We need 60 posts a year to take the thrust of the spring that loads a seam welder's upper wheel: 3030 N rearward, 90 mm above the flat top of a brass arm. Measured back from the head's pivot, the 35 mm spring bears at 192 mm, where a rod's 16 mm shoulder also ends the head's lift, and a stop nut bears at 230 mm; the rod is 12 mm thick there and slides in a bush 14 mm outside and 25 mm long. The arm offers two M10 threads at 178 mm, 11 mm to either side of its middle, and a switch bracket sits 115 mm above the arm on M4 screws at 203 and 219 mm, 12 mm right of the middle as seen from the wheel. A moving 2 mm wire crosses the arm's top 3 mm left of the middle and rises up to 9 mm; a second one runs in a groove along the middle, and rises up to 1.3 mm above the top as the head lifts.

The spring tries to tip the post backward with 3030 x 90 = 273 Nm. I therefore put the screws in a toe ahead of the column and let the foot reach 6 mm behind it. The foot's rear edge is then 58 mm from the screws, and they share 273 / 0.058 = 4.7 kN.

The column is 38 mm deep, as the spring's and nut's faces ask, and 44 mm wide. Just above the toe it sees 3030 x 45 / 10,600 = 13 N/mm², so plain C45, milled from the solid, is ample.

The bush's 14 mm seat is bored from the rear and stops 8 mm short of the front. Only a 12.5 mm hole goes on through, so the front face keeps metal for the spring and catches the rod's shoulder.

A tunnel under the foot, 7 mm wide and 14 mm high, clears both wires. Two blind M4 threads in the top take the bracket.

The model, in OpenSCAD:

```openscad
// Spring post. Zero on the head's pivot, 33 mm below the arm's flat top;
// x runs rearward, z up, and y to the left as seen from the wheel.

$fn = 96;
eps = 0.01;

SIDES = [-1, 1];
M4_PITCH = 0.7;
M10_CLEARANCE = 11;
M10_COUNTERBORE = 17.5;
UPPER_FLAT = 33;
RETURN_ROOF = 47;
ROD_PIN = [36, 123];
SPRING_POST_X = [192, 230];
SPRING_POST_TOP = 148;
SPRING_POST_TOE = [164, 78];
SPRING_POST_SCREWS = [for (v = SIDES) [178, v * 11]];
ROD_BUSH = [12, 14, 25];
GANTRY_SCREWS = [[203, -12], [219, -12]];

front = SPRING_POST_X[0];
back = SPRING_POST_X[1];
toe = SPRING_POST_TOE[0];
toe_top = SPRING_POST_TOE[1];
half_width = 22;
toe_fillet = 4.5;

// A hole drilled down from z = 0.
module drill(d, depth) {
    translate([0, 0, -depth]) cylinder(d = d, h = depth + eps);
}

// Blind threads, with the core hole some pitches deeper, ending in the drill's point.
module tap(m, pitch, depth, run_out = 3) {
    core = m - pitch;
    core_depth = depth + run_out * pitch;
    point = core * 0.182;  // 140 degree drill
    rotate_extrude()
        polygon([
            [0, eps], [0, -core_depth - point],
            [core / 2, -core_depth], [core / 2, -depth],
            [m / 2, -depth], [m / 2, eps]
        ]);
}

// Clearance holes, counterbored by sink.
module clear(d, depth, counterbore, sink) {
    drill(d, depth);
    drill(counterbore, sink);
}

module outline() {
    polygon(concat(
        [
            [toe, UPPER_FLAT], [back + 6, UPPER_FLAT], [back + 6, 62],
            [back, 62], [back, SPRING_POST_TOP], [front, SPRING_POST_TOP]
        ],
        [for (a = [0 : -3.75 : -90])
            [front - toe_fillet + toe_fillet * cos(a),
             toe_top + toe_fillet + toe_fillet * sin(a)]],
        [[toe, toe_top]]
    ));
}

difference() {
    rotate([90, 0, 0])
        linear_extrude(2 * half_width, center = true)
            outline();

    // both wires pass
    translate([toe - eps, -2.5, UPPER_FLAT - eps])
        cube([back + 6 - toe + 2 * eps, 7, RETURN_ROOF - UPPER_FLAT + eps]);

    for (p = SPRING_POST_SCREWS)
        translate([p[0], p[1], toe_top])
            clear(M10_CLEARANCE, toe_top - UPPER_FLAT + eps, M10_COUNTERBORE, 12);

    // rod bore and its bush
    translate([front - eps, 0, ROD_PIN[1]])
        rotate([0, 90, 0])
            cylinder(d = ROD_BUSH[0] + 0.5, h = back - front + 2 * eps);
    translate([back - ROD_BUSH[2] - 5, 0, ROD_PIN[1]])
        rotate([0, 90, 0])
            cylinder(d = ROD_BUSH[1], h = ROD_BUSH[2] + 5 + eps);

    for (p = GANTRY_SCREWS)
        translate([p[0], p[1], SPRING_POST_TOP])
            tap(4, M4_PITCH, 9);
}
```
